A small valve needs a carrier that keeps its 3 mm steel ball in line with the seat and passes on the force of a coil spring, 1 to 72 N. From the ball's centre, the seat's floor is 1.1 mm below. Round the ball is a 5 mm H7 guide bore that ends 6.7 mm above the centre, with 1.5 mm drain holes in its wall up to 0.53 mm above. The drain holes must stay open while ball and carrier lift up to 0.4 mm. The spring is 7.4 mm outside and 5 mm inside; its near end sits 8.1 mm above the ball's centre, in a bore of 8.4 mm that may stand 0.3 mm off centre and narrows to 7.8 mm no nearer than 12.4 mm above the ball's centre. Everything runs in mineral oil, and 5,000 carriers are needed a year.

Nothing here is highly stressed: 72 N on the 4.95 mm stem is under 4 MPa. Free-cutting steel, turned and parted off in one go, is enough.

The ball presses into a 2.98 mm pocket, so 0.01 to 0.02 mm of interference holds it, and a drilled cone centres it from behind. The nose ends 0.5 mm below the ball's centre, 0.6 mm clear of the seat's floor.

The nose is slimmed to 4.5 mm and the full 4.95 mm stem starts only 0.9 mm above the centre, which leaves the drain holes open. From there the guide holds it over about 5.5 mm, with 0.05 mm of play.

The spring bears on a 7.4 mm plate whose underside is 7.1 mm up, 0.4 mm clear of the guide, so the ball always seats first. A 4.8 mm spigot, 3 mm long, centres the spring.

The model, in build123d:

```python
"""Ball holder."""

from math import copysign, radians, sin, tan
from build123d import *

EDGE = 0.2
DRILL_POINT = 118
GUIDE_D = 5
BALL_D, BALL_GRIP = 3, 0.02
HOLDER_D, HOLDER_NOSE_D, HOLDER_NOSE, HOLDER_STEM = GUIDE_D - 0.05, 4.5, -0.5, 0.9
PLATE_D, PLATE_Z, HOLDER_TOP = 7.4, 7.1, 8.1
SPIGOT_D, SPIGOT_L = 4.8, 3
BALL_POCKET_APEX = BALL_D / 2 / sin(radians(DRILL_POINT / 2))
HOLDER_OUTSIDE = [(HOLDER_NOSE_D - 2 * EDGE, HOLDER_NOSE), (HOLDER_NOSE_D, HOLDER_NOSE + EDGE), (HOLDER_NOSE_D, HOLDER_STEM - 2 * EDGE),
                  (HOLDER_D, HOLDER_STEM), (HOLDER_D, PLATE_Z), (PLATE_D, PLATE_Z),
                  (PLATE_D, HOLDER_TOP), (SPIGOT_D, HOLDER_TOP), (SPIGOT_D, HOLDER_TOP + SPIGOT_L)]


def outline(corners, mode=Mode.ADD):
    Polygon(*[(d / 2, z) for d, z in corners], align=None, mode=mode)


def drilled(d, start, apex):
    outline([(0, start), (d, start), (d, apex - copysign(d / 2 / tan(radians(DRILL_POINT / 2)), apex - start)), (0, apex)], Mode.SUBTRACT)


with BuildPart() as holder:
    with BuildSketch(Plane.XZ):
        outline([(0, HOLDER_NOSE), *HOLDER_OUTSIDE, (0, HOLDER_TOP + SPIGOT_L)])
        drilled(BALL_D - BALL_GRIP, HOLDER_NOSE, BALL_POCKET_APEX)
    revolve(axis=Axis.Z)

result = holder.part
```
